- Carries one phase of an indoor panel board, 250 A, from the main breaker to three risers. With the load shared evenly, each riser takes 83 A.
- Datum: the front faces of two insulating supports, midway between them, on the conductor's centreline; y up, z forward.
- Supports: at y = ±89 mm, each with one M5 screw coming from behind.
- Risers: feet 10 mm wide, seated on the conductor's front at y = 72, 18 and −36, each with one M5 screw from the front.
- Breaker terminal: M8 bolt at y = 118. The conductor lies on its front face, at z = 42.
- The next phase's conductor runs 35 mm to one side, and earthed steel stands 31 mm to the other. Keep at least 7 mm of air to both.
- Fault current 10 kA, peaking near 17 kA.
- Air around it up to about 72 °C, estimated.
- 2,000 a year.

The conductor has to take 250 A and climb 42 mm from its supports to the breaker. I use 19 × 5 mm half-hard copper flat bar, cropped, bent, drilled and tapped.

The full section carries 250 / 95 = 2.6 A/mm². Beside a 5 mm tapped hole 14 × 5 = 70 mm² remains, or 3.6 A/mm². The 9 mm terminal hole leaves 50 mm², but there the breaker's terminal shares the current. Between equal bars 35 mm apart, 16 mm of air remains.

A 17 kA peak gives 2×10⁻⁷ × 17,000² / 0.035 = 1,650 N/m. Over 178 mm that is 6,500 N·mm on edge, or about 22 MPa.

Five M5 threads in the bar take the support and riser screws, so no nuts are needed. Two right-angle bends make the step, with an inner radius of 5 mm, one thickness. The upper support hole ends only 1.5 mm from a bend, which would distort it, so all holes are drilled after bending.

The part in build123d (millimetres):

```python
"""Phase bar L1."""

from build123d import *

T = 1.5
BEND_R = 1
M8_CLEAR = 9
PAN_AT = 2 * T
SEAT_AT = 44
MAIN_Z, POLE_PITCH = 348, 35  # 250 A frame: terminals 144 apart and 24 above its back, M4 fixings 35 x 126, 92 over its toggle
TERMINAL_Z, TERMINAL_AT = MAIN_Z - 144 / 2, SEAT_AT + 24
PAD_T = 5
BUS_Z, ROWS, ROW_PITCH, SUPPORT_Y = 158, 9, 18, 89
SUPPORT_H = 18
PHASES = (-POLE_PITCH, 0, POLE_PITCH)
TAPS = [(PHASES[row % 3], (ROWS // 2 - row) * ROW_PITCH) for row in range(ROWS)]  # L1, L2, L3 in turn from the top
BAR_W, BAR_T, BAR_TAIL, BAR_NOSE, BAR_CRANK = 19, 5, 7, 9, 17.5
BAR_AT = PAN_AT + PAD_T + SUPPORT_H
BAR_LINE = [(y - BUS_Z, z - BAR_AT + BAR_T / 2) for y, z in [
    (BUS_Z - SUPPORT_Y - BAR_TAIL, BAR_AT), (TERMINAL_Z - BAR_CRANK, BAR_AT),
    (TERMINAL_Z - BAR_CRANK, TERMINAL_AT), (TERMINAL_Z + BAR_NOSE, TERMINAL_AT)]]


def folded(line, t=T, radius=BEND_R):
    """The section of a sheet that is bent along a middle line."""
    with BuildSketch() as section:
        with BuildLine():
            if len(line) > 2:
                FilletPolyline(*line, radius=radius + t / 2)
            else:
                Line(*line)
        trace(line_width=t)
    return section.sketch


phase = 0

with BuildPart() as bar:
    with BuildSketch(Plane.YZ):
        add(folded(BAR_LINE, BAR_T, BAR_T))
    extrude(amount=BAR_W / 2, both=True)
    with Locations((0, -SUPPORT_Y), (0, SUPPORT_Y), *[(0, y) for _, y in TAPS[phase::3]]):
        Hole(5 / 2)
    with Locations((0, TERMINAL_Z - BUS_Z)):  # for the main's M8 terminal bolt
        Hole(M8_CLEAR / 2)

result = bar.part
```
